A gripper's piston rod needs a guide and an air seal where it leaves the cylinder. Please design that one piece.

Take the end plate's inner face as zero, positive outward. The plate has an 11 H7 bore from −3.5 to +5. Its end at −3.5 is a flat face 19.75 mm across, and the cylinder is 20.4 mm wide there. The rod is 5.9 mm, ground, and slides 12.7 mm at 100 mm/s. The jaw it drives can sway it about 0.03 mm to each side. Sealing is by two O-rings, 6 x 1.5 mm.

At the end of each opening stroke the piston lands on this piece through a soft washer 10 mm across. It must stop at −4.3, with up to 198 N. A jaw comes to +6.5 outside.

Pressure is 7 bar on the cylinder side; the outside sees chips and oil mist. The yearly need is 1,200.

One piece guides, seals and stops, so it wants a bearing metal that also takes small blows: phosphor bronze, turned from bar.

The bore is 6 mm. That gives the rod 0.05 mm a side, more than the jaw's sway, so rod and shaft guides don't fight each other.

Two grooves, 8.4 mm across and 2 mm wide, hold the O-rings. Each ring has (8.4 − 5.9) / 2 = 1.25 mm of room for its 1.5 mm cord, a squeeze of 17 per cent. The grooves lie at −1.5 and +2.2, with bronze between and beyond them to carry the rod. Behind them 1.3 mm of wall remains.

The outside is 11.03 mm, a press fit over the plate's full 8.5 mm. A flange 13 mm across and 0.8 mm thick puts the stop at −4.3 and bears on the plate, so the piston can't drive the bush out. Tumbling takes the sharp edges off the outside but hardly reaches into a 6 mm bore, so the grooving tool breaks the grooves' edges by 0.1 mm before the rings go in.

CAD program (build123d, mm):

```python
"""Rod bush. Guides the rod and holds its two seals; z = 0 is the plate's inner face."""

from build123d import *

BODY_L = 54
PLATE_T = 5
STROKE = 12.7  # each jaw
EDGE = 0.3  # broken outer edges
HOLE_LEAD_IN = 0.2  # both mouths of the rod's bore
BODY_END = BODY_L / 2
PISTON_L = 9
BUMPER_T = 1
ROD_NOMINAL = 6
ROD_GROOVE_D, ROD_GROOVE_W = 8.4, 2  # squeezes them by 17%
SPIGOT_L = 3.5
ROD_BUSH_OD, ROD_BUSH_OVERSIZE = 11, 0.03  # pressed into an H7 bore, with sealant
FLANGE_D, FLANGE_T = 13, BODY_END - SPIGOT_L - STROKE - BUMPER_T - PISTON_L  # the bush's flange ends the stroke
ROD_GROOVES = [-1.5, 2.2]  # their middles, from the plate's inner face
INNER_FACE = Plane((0, 0, 0), x_dir=(1, 0, 0), z_dir=(0, 0, -1))
DOWN = (Align.CENTER, Align.CENTER, Align.MAX)
UP = (Align.CENTER, Align.CENTER, Align.MIN)


def bored(d, depth, lead_in=0):
    """A flat-bottomed hole down from each current location."""
    Cylinder(d / 2, depth, align=DOWN, mode=Mode.SUBTRACT)
    if lead_in:
        Cone(d / 2, d / 2 + lead_in, lead_in, align=DOWN, mode=Mode.SUBTRACT)


with BuildPart() as bush:
    with Locations((0, 0, -SPIGOT_L)):
        Cylinder((ROD_BUSH_OD + ROD_BUSH_OVERSIZE) / 2, SPIGOT_L + PLATE_T, align=UP)
        Cylinder(FLANGE_D / 2, FLANGE_T, align=DOWN)
    chamfer(bush.edges().group_by(Axis.Z)[-1], EDGE)
    with Locations(Plane.XY.offset(PLATE_T), INNER_FACE.offset(SPIGOT_L + FLANGE_T)):
        bored(ROD_NOMINAL, PLATE_T, HOLE_LEAD_IN)
    with Locations(*[(0, 0, z) for z in ROD_GROOVES]):
        Cylinder(ROD_GROOVE_D / 2, ROD_GROOVE_W, mode=Mode.SUBTRACT)

result = bush.part
```
